On our camera head a flat arm, 36 mm wide, slides in an open channel across a 48 mm round hub. A thumbscrew on the hub's centre clamps it. When that's slack, the arm must still be unable to lift out of the channel. We need a small part at each side of the channel to do that.

Measure from the hub's centre. The channel is 36.35 mm wide, and the arm's face lies 0.3 mm below the hub's face. There's an M2.5 thread in the hub's face 21 mm out, on the line across the channel. The thumbscrew's washer is 22 mm across.

If the head is tipped on its side with the clamp slack, one hub may take the camera's 45 N and the 8 N of the cradle and arms that carry it, shared by its two parts. Bare hands touch it outdoors. Four per head, so 12,000 a year.

A flat tab does this: one hole for the screw, one end over the arm. From the 21 mm thread it reaches inwards to 12.5 mm from the centre. That covers 5.5 mm of the arm's edge and stays 1.5 mm clear of the washer. Lying on the hub's face, it leaves the arm the 0.3 mm it needs to slide.

Each tab takes 26.5 N. At the full 8.5 mm reach that's 225 N mm. Across the hole, where 10.2 mm of the 13 mm width is left, 1.5 mm thickness gives about 59 MPa. Stainless steel 304 carries that easily and needs no coating where hands and arms rub.

The hole is 2.8 mm for the M2.5 screw. The corners are rounded to 1.5 mm for the user's fingers. The tab has no bends and no left or right hand, so one compound die blanks outline and hole together, and tumbling takes off the burr.

The model, in build123d:

```python
"""Keeper. The origin is on the screw hole's axis; the hub's centre is 21 mm away towards -Y, and the face at z = 1.5 lies on the hub."""

from math import radians, tan
from build123d import *

KEEPER_T = 1.5
KEEPER_HOLE = 2.8
KEEPER = [(-6.5, -8.5, 1.5), (6.5, -8.5, 1.5), (6.5, 3.8, 1.5), (-6.5, 3.8, 1.5)]
STANDING = (Align.CENTER, Align.CENTER, Align.MIN)
CUT = Mode.SUBTRACT


def boss(d, z0, z1, at=((0, 0),), draft=0, mode=Mode.ADD):
    """Round bosses or holes, d across at z0, that narrow by the draft toward z1."""
    far = d - 2 * abs(z1 - z0) * tan(radians(draft))
    low, high = (d, far) if z1 > z0 else (far, d)
    with Locations(*[(x, y, min(z0, z1)) for x, y in at]):
        if draft:
            Cone(low / 2, high / 2, abs(z1 - z0), align=STANDING, mode=mode)
        else:
            Cylinder(d / 2, abs(z1 - z0), align=STANDING, mode=mode)


def rise(sketch, z0, z1, draft=0, mode=Mode.ADD):
    """Extrudes a sketch from z0 to z1; it narrows by the draft on the way."""
    for face in sketch.faces():
        face = face if face.normal_at().Z * (z1 - z0) > 0 else -face
        extrude(face.moved(Pos(0, 0, z0)), amount=abs(z1 - z0), taper=draft, mode=mode)


def outline(corners, plane=Plane.XY):
    """A polygon; a third number at a corner is its radius."""
    area = sum(a[0] * b[1] - a[1] * b[0] for a, b in zip(corners, [*corners[1:], corners[0]]))
    with BuildSketch(plane) as s:
        Polygon(*[c[:2] for c in (corners if area > 0 else corners[::-1])], align=None)
        for x, y, r in (c for c in corners if len(c) > 2 and c[2]):
            fillet(s.vertices().sort_by_distance((x, y, 0))[0], r)
    return s.sketch


with BuildPart() as p:
    rise(outline(KEEPER), 0, KEEPER_T)
    boss(KEEPER_HOLE, 0, KEEPER_T, mode=CUT)

result = p.part
```
